A motor drives a robot's wrist through this shaft, at up to 5,200 rpm and 19 Nm peak. Take the housing's inner floor as zero, with forward positive. The shaft turns a 103-tooth wheel of module 1.25 at 80 mm centre distance, whose 14 mm face starts at +4. It runs in a 6002 ball bearing (15 x 32 x 9) from −66 to −57 and an NKI 22/16 needle bearing from −16 to 0, with a 15 mm lip seal behind the ball bearing. The drive arrives in a socket with 13 spline teeth of module 1 and 25° flanks, from −133 to −88; a spring presses it forward against the shaft. Gear oil surrounds the front end. 1,500 shafts are needed yearly.

Pinion and shaft are one piece. The 25 teeth have a root diameter of 28 mm, which would leave only 3 mm round a 22 mm bore, without room for a key.

The 16 mm wide pinion overlaps the wheel by 1 mm on each side. At 19 Nm its teeth push with about 1,290 N. As it sits close to the needle bearing, that bearing carries 1,750 N and the ball bearing 460 N. Ring grooves hold both inner rings against shoulders.

Ahead of the 32 mm long spline, a 12 mm relief lets the hob run out. Its 10.4 mm root is the weakest section, with 86 MPa in torsion at peak. The 15 mm journal ahead of it forms the shoulder that the socket rests on.

The shaft is turned from tempered 42CrMo4 and its journals are ground. Both sets of teeth are then hobbed true to them. Plasma nitriding hardens the flanks without a quench that would distort them.

The model, in FreeCAD:

```python
"""A5 pinion shaft."""

import math
import FreeCAD as App
import Part
from FreeCAD import Vector

LEAD = 0.5  # lead-in chamfer


def polar(r, degrees):
    return r * math.cos(math.radians(degrees)), r * math.sin(math.radians(degrees))


def turned(corners):
    """The body that the half section (radius, z) sweeps about the z axis."""
    points = [Vector(r, 0, z) for r, z in corners]
    face = Part.Face(Part.makePolygon(points + points[:1]))
    return Part.makeSolid(face.revolve(Vector(0, 0, 0), Vector(0, 0, 1), 360))


def tooth_corners(module, count, thin=0.0, angle=20, depths=(-1.25, 1)):
    """Flanks of involute teeth, each from root to tip or back; thin comes off the tooth's thickness; depths: root and tip from the pitch circle, in modules."""
    pitch_r, flanks = module * count / 2, []
    base = pitch_r * math.cos(math.radians(angle))
    root, tip = (pitch_r + depth * module for depth in depths)

    def roll(r):
        a = math.acos(min(base / r, 1))
        return math.tan(a) - a

    def half(r):
        return math.degrees((math.pi * module / 2 - thin) / (2 * pitch_r) + roll(pitch_r) - roll(r))

    radii = [root + (tip - root) * k / 4 for k in range(5)]
    for k in range(count):
        flanks.append([polar(r, k * 360 / count - half(r)) for r in radii])
        flanks.append([polar(r, k * 360 / count + half(r)) for r in radii[::-1]])
    return flanks


def teeth(form, z0, z1):
    """A toothed bar from z0 to z1."""
    flanks = [[Vector(x, y, z0) for x, y in flank] for flank in tooth_corners(*form)]
    edges = []
    for a, b in zip(flanks, flanks[1:] + flanks[:1]):
        curve = Part.BSplineCurve()
        curve.interpolate(a)
        edges += [curve.toShape(), Part.LineSegment(a[-1], b[0]).toShape()]
    return Part.Face(Part.Wire(edges)).extrude(Vector(0, 0, z1 - z0))


INPUT_FLOOR = 78
PINION_SEAT = 12 - INPUT_FLOOR
BEARING_6002, PINION_BEARING = (32, 15, 9), (34, 22, 16)  # a ball bearing locates each pinion shaft, and an NKI 22/16 carries it close behind the teeth

SPLINE = (1, 13)
HOBBED_FLANK, HOBBED_TEETH = 25, (-1.25, 1)  # the pinion shafts' splines, and their own sockets, take the form of a gear hob
INPUT_MODULE, BACKLASH = 1.25, 0.05
PINION_TEETH = 25
PINION_JOURNALS = (15.011, 22.012)
CIRCLIPS = {15: (19, 14.3, 1, 1.3), 22: (24.7, 21.2, 1.2, 1.3)}  # by shaft: outside, groove, thickness, width of the groove
PINION_FACES = (3, 19)  # from the input housing's floor
PINION_SPLINE, PINION_SHOULDER = (PINION_SEAT - 66, PINION_SEAT - 34), PINION_SEAT - 22
SPLINE_RELIEF = (10.4, PINION_SPLINE[1], PINION_SHOULDER)


def tip_d(module, count):
    return module * (count + 2)


def clip_groove(shaft, z):
    """The groove of a circlip that bears on what stands at z."""
    _, root, _, width = CIRCLIPS[shaft]
    return root, z - width, z


def groove_corners(shaft_r, d, z0, z1):
    """The contour (radius, z) of a groove in a shaft."""
    return [(shaft_r, z0), (d / 2, z0), (d / 2, z1), (shaft_r, z1)]


z0, z1 = PINION_FACES
shoulder = PINION_SEAT + BEARING_6002[2]
r15, r22 = (d / 2 for d in PINION_JOURNALS)

# journals and collars, between the spline and the pinion
shaft = turned([
    (0, SPLINE_RELIEF[1]),
    (SPLINE_RELIEF[0] / 2, SPLINE_RELIEF[1]),
    (SPLINE_RELIEF[0] / 2, SPLINE_RELIEF[2]),
    (r15, SPLINE_RELIEF[2]),
    *groove_corners(r15, *clip_groove(15, PINION_SEAT)),
    (r15, shoulder),
    (19 / 2 - LEAD, shoulder),
    (19 / 2, shoulder + LEAD),
    (19 / 2, shoulder + 2),
    (r22 - LEAD, shoulder + 2),
    (r22, shoulder + 2 + LEAD),
    *groove_corners(r22, *clip_groove(22, -PINION_BEARING[2])),
    (r22, 0),
    (26 / 2 - LEAD, 0),
    (26 / 2, LEAD),
    (26 / 2, z0),
    (0, z0),
])

# pinion, its lead-ins running out past the tips
tip_r = tip_d(INPUT_MODULE, PINION_TEETH) / 2
pinion = teeth((INPUT_MODULE, PINION_TEETH, BACKLASH), z0 - 1, z1 + 1).common(turned([
    (0, z0),
    (tip_r - LEAD, z0),
    (tip_r + LEAD, z0 + 2 * LEAD),
    (tip_r + LEAD, z1 - 2 * LEAD),
    (tip_r - LEAD, z1),
    (0, z1),
]))

# spline, with a lead-in at its free end
s0, s1 = PINION_SPLINE
spline = teeth((*SPLINE, 0, HOBBED_FLANK, HOBBED_TEETH), s0 - 1, s1 + 1).common(turned([
    (0, s0),
    (r15 - LEAD, s0),
    (r15 + LEAD, s0 + 2 * LEAD),
    (r15 + LEAD, s1),
    (0, s1),
]))

result = shaft.multiFuse([pinion, spline]).removeSplitter()
Part.show(result)
```
